A 10-inch touchscreen on a driverless forklift, 230 × 158 mm and 0.6 kg, must face outwards from the truck's left side and tilt up by 15° so that a standing person can read it. Its back has four M4 threads in a 75 mm square, and its centre should sit about 110 mm above a flat steel arm, where two M5 screws, 50 mm apart along the truck, lie 30 mm in from the arm's outer edge. Expect a hand to push the upper edge with 100 N; a hundred stands are made a year for indoor use.

Two flat faces at an angle make this a single fold in 3 mm mild steel, laser-cut and then tumbled because people touch it.

The foot is 48 mm deep and lies on the arm. Its fold falls on the arm's outer edge, so the screen stands at the edge and hides the foot. The back plate leans 15° inwards over the foot, which turns the screen's face up by the same angle. It is 165 mm long, with the screen's hole pattern centred 113 mm up it, or 109 mm above the arm.

Both faces are 96 mm wide, enough for the 75 mm pattern. A push of 100 N at the upper edge acts 185 mm above the foot. At the screw line, where two 5.5 mm holes leave 85 mm, 18,500 N mm over 85 × 3² / 6 gives 145 MPa, below yield.

The model, in build123d:

```python
"""Screen stand."""

import math
from build123d import *

CLEAR = {3: 3.4, 4: 4.5, 5: 5.5, 6: 6.6, 8: 9, 10: 11, 12: 13.5, 16: 17.5}
BRACKET_T = 3
SCREEN_AT = (-335, -672)
SCREEN_TILT = 15
STAND_SCREWS = (-25, 25)
VESA = [(x * 37.5, y * 37.5) for x in (-1, 1) for y in (-1, 1)]  # VESA 75


def sin(degrees):
    return math.sin(math.radians(degrees))


def cos(degrees):
    return math.cos(math.radians(degrees))


def tan(degrees):
    return math.tan(math.radians(degrees))


def outline(*corners):
    """A closed profile through corners (x, y), or (x, y, radius) where they are rounded."""
    runs = []
    for before, corner, after in zip(corners[-1:] + corners[:-1], corners, corners[1:] + corners[:1]):
        point, radius = Vector(*corner[:2]), sum(corner[2:])
        back, on = (Vector(*before[:2]) - point).normalized(), (Vector(*after[:2]) - point).normalized()
        half = back.get_angle(on) / 2
        crown = point + (back + on).normalized() * radius * (1 / sin(half) - 1) if radius else point
        runs.append([point + back * radius / tan(half), crown, point + on * radius / tan(half)] if radius else [point])
    with BuildSketch() as profile:
        with BuildLine():
            for run, following in zip(runs, runs[1:] + runs[:1]):
                if len(run) == 3:
                    ThreePointArc(*run)
                if (following[0] - run[-1]).length > 1e-6:
                    Line(run[-1], following[0])
        make_face()
    return profile.sketch


def folded(t, *path):
    """The section of a bent sheet: one face follows path, (x, y) or (x, y, inner radius), and the metal lies to its left."""
    points = [Vector(*corner[:2]) for corner in path]
    ways = [(b - a).normalized() for a, b in zip(points, points[1:])]
    near, far = [], []
    for corner, point, way_in, way_out in zip(path, points, ways[:1] + ways, ways + ways[-1:]):
        across = point + Vector(0, 0, 1).cross(way_in + way_out) * t / (1 + way_in.dot(way_out))
        radii = (corner[2] + t, corner[2]) if len(corner) > 2 else (0, 0)
        turns_left = way_in.cross(way_out).Z > 0
        near.append((point.X, point.Y, radii[not turns_left]))
        far.append((across.X, across.Y, radii[turns_left]))
    return outline(*near, *far[::-1])


def drill(d, depth, places):
    """Holes that go depth into the work from each place, against its z."""
    with Locations(*places):
        Cylinder(d / 2, depth, align=(Align.CENTER, Align.CENTER, Align.MAX), mode=Mode.SUBTRACT)


STAND_HOLES = [(SCREEN_AT[0] + 30, SCREEN_AT[1] + y) for y in STAND_SCREWS]
SCREEN_PLACE = Plane(origin=(0, 0, 0), x_dir=(0, -1, 0), z_dir=(-cos(SCREEN_TILT), 0, sin(SCREEN_TILT))).location * Pos(0, 113)

high = 165
with BuildPart() as stand:
    extrude(Plane.XZ * folded(BRACKET_T, (high * sin(SCREEN_TILT), high * cos(SCREEN_TILT)), (0, 0, 3), (48, 0)), amount=48, both=True)
    drill(CLEAR[5], 3, [(x - SCREEN_AT[0], y - SCREEN_AT[1], 3) for x, y in STAND_HOLES])
    drill(CLEAR[4], 3, [SCREEN_PLACE * Pos(*spot) for spot in VESA])

result = stand.part
```
